- Spreads the force of twelve M3 screws over the lip of a nylon flange, which holds a rubber bellows on a robot's bulkhead.
- Datum: the flange's centre; angles from the top, the same on both sides.
- Lip: 3 mm thick, with a smooth outline through radii 71, 72, 78, 89, 84, 74, 68, 66, 67, 72, 80, 87 and 89 mm, every 15° from 0 to 180°.
- Screws: every 30° from 15°, 5.5 mm inside the outline.
- The flange's body rises 12 mm inside the outline.
- Button heads, 5.7 mm across, bear on the ring.
- Open to dripping water, and handled at service.
- 100 a year.

Under a bare head an M3 screw tightened to 500 N presses on 16 mm² of nylon. That is 30 MPa, and the lip would creep until the screws were loose. With a metal ring the twelve screws share some 5,000 mm², a little over 1 MPa on average. The ring bends between them, so that most of each screw's force lands within 13 mm of it: close to a screw the nylon bears about 5 MPa, a sixth of what a bare head gives.

The ring repeats the lip's outline, so no nylon edge is left unsupported. It is 11 mm wide, measured toward the centre, which leaves 1 mm to the flange's rising body. The 3.4 mm holes run along its middle, with more than 3 mm of metal on either side, and the heads lie fully on it.

I cut it from 2 mm stainless 304 sheet. The outline has no straight line in it, and a laser follows that without a tool. Tumbling takes off the burr, which would otherwise cut fingers and mark the nylon.

CAD program (CadQuery, mm):

```python
"""Flange ring."""

import math
import cadquery as cq

CLEAR = {3: 3.4, 4: 4.5, 5: 5.5, 6: 6.6}
SHIELD = (71, 72, 78, 89, 84, 74, 68, 66, 67, 72, 80, 87, 89)  # the flange's radius every 15 degrees from the top
RING_T = 2
RING_W = 11


def shield_points(inset, degrees):
    """Points (across, up) on the bellows flange's outline, moved in by inset."""
    return [((SHIELD[min(a, 360 - a) // 15] - inset) * math.sin(math.radians(a)), (SHIELD[min(a, 360 - a) // 15] - inset) * math.cos(math.radians(a))) for a in degrees]


def ring_screws():
    return shield_points(RING_W / 2, range(15, 360, 30))


def shield(inset=0):
    """The flange's outline, extruded to the ring's thickness."""
    points = shield_points(inset, range(0, 360, 15))
    return (
        cq.Workplane("XY")
        .spline(points, periodic=True, parameters=list(range(len(points) + 1)), makeWire=True)
        .extrude(RING_T)
    )


ring = (
    shield()
    .cut(shield(RING_W))
    .pushPoints(ring_screws())
    .circle(CLEAR[3] / 2)
    .cutBlind(RING_T)
)

result = ring
```
